Connection for the customer's vacuum hose at the back of a plasma cleaner.

- The hose has a standard KF25 end with centring ring and clamp (ISO 2861): flange 40 mm in diameter, recess 26.2 mm, back sloped at 15 degrees.
- Toward the chamber it continues as a stainless 304 tube, 25.4 mm outside and 22.2 mm inside, which is cut to suit. The joint between them is permanent and must be leak-tight.
- The sealing face stands 54 mm behind the cabinet's rear plane.
- For service, the cabinet's rear panel is drawn off over this connection through a 50 mm hole.
- Pressure falls to 0.05 mbar inside, with air outside. The pump draws 18.7 m³/h, and nothing should narrow the passage or trap gas.
- Oxygen and plasma residues pass through.

We build 150 instruments a year, with one connection each.

The face is fixed by the KF25 standard, so the choices left are how it joins the tube and how long it is.

I turn it from 304 bar. Turning gives a true sealing face and an accurate slope for the clamp in one piece, and 304 welds to the tube.

The tail has the tube's own section, 25.4 mm outside and 22.2 mm inside, and is butt-welded to it. The bore runs through without a step, and there is no sleeve joint whose gap could hold gas.

The whole is 12.7 mm long. The rim is 3 mm thick and the slope ends about 5 mm behind the face. That leaves 7.7 mm of plain tail, which keeps the weld bead out of the clamp and its heat away from the sealing face.

The recess is 2.5 mm deep for the centring ring. At 40 mm, the rim passes the panel's hole with 5 mm all round.

The model, in FreeCAD:

```python
"""Pump flange."""

import math

import FreeCAD as App
import Part
from FreeCAD import Vector

PUMP_TUBE = 25.4
PUMP_BORE = 22.2
PUMP_FLANGE_L = 12.7
KF25 = (40, 26.2)
KF_RIM = 3
KF_RECESS = 2.5
KF_TAPER = 15


def turn(*profile):
    """Revolves a profile of (diameter, z) about Z."""
    points = [Vector(d / 2, 0, z) for d, z in profile]
    face = Part.Face(Part.makePolygon(points + points[:1]))
    return face.revolve(Vector(0, 0, 0), Vector(0, 0, 1), 360)


def kf_profile(size, tube, bore):
    """An ISO 2861 flange with its face on z = 0, from the bore round to the tube."""
    outside, recess = size
    back = KF_RIM + (outside - tube) / 2 * math.tan(math.radians(KF_TAPER))
    return [(bore, KF_RECESS), (recess, KF_RECESS), (recess, 0), (outside, 0), (outside, KF_RIM), (tube, back)]


flange = turn(*kf_profile(KF25, PUMP_TUBE, PUMP_BORE), (PUMP_TUBE, PUMP_FLANGE_L), (PUMP_BORE, PUMP_FLANGE_L))

result = flange
Part.show(result)
```
